Under a mower's deck, a V-belt runs in the same chamber as the knives, and this part must keep grass and stones out of it. Take the deck's underside and the crankshaft's axis as datum. The engine's pulley is 104 mm across; the generator's is 84, with its centre 214 to 254 behind, and the screw head below it ends 38 down. The cutter's hub, 70 mm across, passes downward on the axis. Bolt ends on the cutter sweep a circle of 170 mm radius, 49 down. The deck's rear wall is 303 behind. Four M6 studs with 7.5 mm flanges stand 70 to either side, 20 ahead and 260 behind. Two engine bolts have their heads under the deck, 15 mm across corners, 87.9 to either side and 51 behind. It comes off for belt changes. Build 300 a year.

Between the screw head at 38 mm and the sweeping bolt ends at 49 there is room for a thin floor only. A tray folded from 1.5 mm DC01 puts it at 41.5 to 43: 3.5 below the screw and 6 above the bolts.

Inside it is 113 mm wide, 4.5 clear of the larger pulley on each side. It runs from 62 ahead of the axis to 300 behind, which still clears the generator's pulley by 2.5 mm at its rearmost setting.

The hub turns in a 74 mm hole. A gap of 2 mm all round keeps most clippings out without rubbing.

Flanges along both sides, which end 79 from the axis to pass the engine bolts' heads by 1.4 mm, lie against the deck. Their holes are 8 mm, so that they sit flat over the studs' flanges, and washers bridge them. The ends are folded up too, and the reliefs at their corners let water drain.

The model, in FreeCAD:

```python
"""Belt guard. A tray that shuts belt and pulleys off from the cutting chamber; z = 0 is the deck's underside"""

import math
import FreeCAD as App
import Part
from FreeCAD import Vector

SIDES = (-1, 1)
STUD_CLEAR = {6: 8, 8: 10}
GUARD_Y, GUARD_HALF, GUARD_H, GUARD_EDGE, GUARD_STUD_X, GUARD_STUD_Y, GUARD_GAP = (-62, 300), 58, 43, 79, 70, (-20, 260), 2
CUTTER_DRUM = 70
SHEET = 1.5


def polar(centre, radius, degrees):
    return (centre[0] + radius * math.cos(math.radians(degrees)), centre[1] + radius * math.sin(math.radians(degrees)))


def heading(a, b):
    return math.degrees(math.atan2(b[1] - a[1], b[0] - a[0]))


def outline(*corners):
    """A polygon; a corner given with a third number is rounded to that radius."""
    points = [Vector(c[0], c[1], 0) for c in corners]
    arcs, ends = [], []
    for i, c in enumerate(corners):
        p = points[i]
        if len(c) == 3:
            back = (points[i - 1] - p).normalize()
            ahead = (points[(i + 1) % len(points)] - p).normalize()
            half = back.getAngle(ahead) / 2
            reach = c[2] / math.tan(half)
            start, end = p + back * reach, p + ahead * reach
            middle = p + (back + ahead).normalize() * (c[2] / math.sin(half) - c[2])
            arcs.append(Part.Arc(start, middle, end).toShape())
            ends.append((start, end))
        else:
            arcs.append(None)
            ends.append((p, p))
    edges = []
    for i, arc in enumerate(arcs):
        if arc:
            edges.append(arc)
        edges.append(Part.LineSegment(ends[i][1], ends[(i + 1) % len(ends)][0]).toShape())
    return Part.Face(Part.Wire(edges))


def beside(points, distance):
    """The polyline that runs at a distance to the left of the given one."""
    ways = [heading(a, b) for a, b in zip(points, points[1:])]
    turns = [(b - a + 180) % 360 - 180 for a, b in zip(ways, ways[1:])]
    inner = [polar(p, distance / math.cos(math.radians(t / 2)), w + t / 2 + 90) for p, w, t in zip(points[1:], ways, turns)]
    return [polar(points[0], distance, ways[0] + 90), *inner, polar(points[-1], distance, ways[-1] + 90)], turns


def folded(points, thickness, radius=None):
    """The section of a bent sheet: one face follows the points, the metal lies to their left."""
    radius = radius or thickness
    other, turns = beside(points, thickness)
    near = [(*p, radius + thickness * (t > 0)) for p, t in zip(points[1:], turns)]
    far = [(*p, radius + thickness * (t < 0)) for p, t in zip(other[1:], turns)]
    return outline(points[0], *near, points[-1], other[-1], *far[::-1], other[0])


GUARD_STUDS = [(s * GUARD_STUD_X, y) for s in SIDES for y in GUARD_STUD_Y]

inside, floor, flat = GUARD_HALF - SHEET, SHEET - GUARD_H, GUARD_HALF - 2 * SHEET

section = folded([(GUARD_EDGE, 0), (inside, 0), (inside, floor), (-inside, floor), (-inside, 0), (-GUARD_EDGE, 0)], SHEET)
section.Placement = App.Placement(Vector(0, GUARD_Y[1], 0), App.Rotation(Vector(1, 0, 0), 90))
part = section.extrude(Vector(0, GUARD_Y[0] - GUARD_Y[1], 0))

# corner reliefs, which also drain it
for y in GUARD_Y:
    part = part.cut(Part.makeBox(2 * GUARD_EDGE, 10, 4 * SHEET, Vector(-GUARD_EDGE, y - 5, floor - 2 * SHEET)))

# end walls
section = folded([(GUARD_Y[0], -0.5), (GUARD_Y[0], -GUARD_H), (GUARD_Y[1], -GUARD_H), (GUARD_Y[1], -0.5)], SHEET)
section.Placement = App.Placement(Vector(2 - flat, 0, 0), App.Rotation(Vector(1, 1, 1), 120))
walls = [section.extrude(Vector(2 * (flat - 2), 0, 0))]
for y in (GUARD_Y[0], GUARD_Y[1] - SHEET):
    walls.append(Part.makeBox(2 * inside - 1, SHEET, -floor - 4.5, Vector(0.5 - inside, y, floor + 4)))
part = part.multiFuse(walls).removeSplitter()

holes = [Part.makeCylinder(STUD_CLEAR[6] / 2, SHEET, Vector(x, y, -SHEET)) for x, y in GUARD_STUDS]
holes.append(Part.makeCylinder(CUTTER_DRUM / 2 + GUARD_GAP, SHEET, Vector(0, 0, floor - SHEET)))
for hole in holes:
    part = part.cut(hole)

result = part.removeSplitter()
Part.show(result)
```
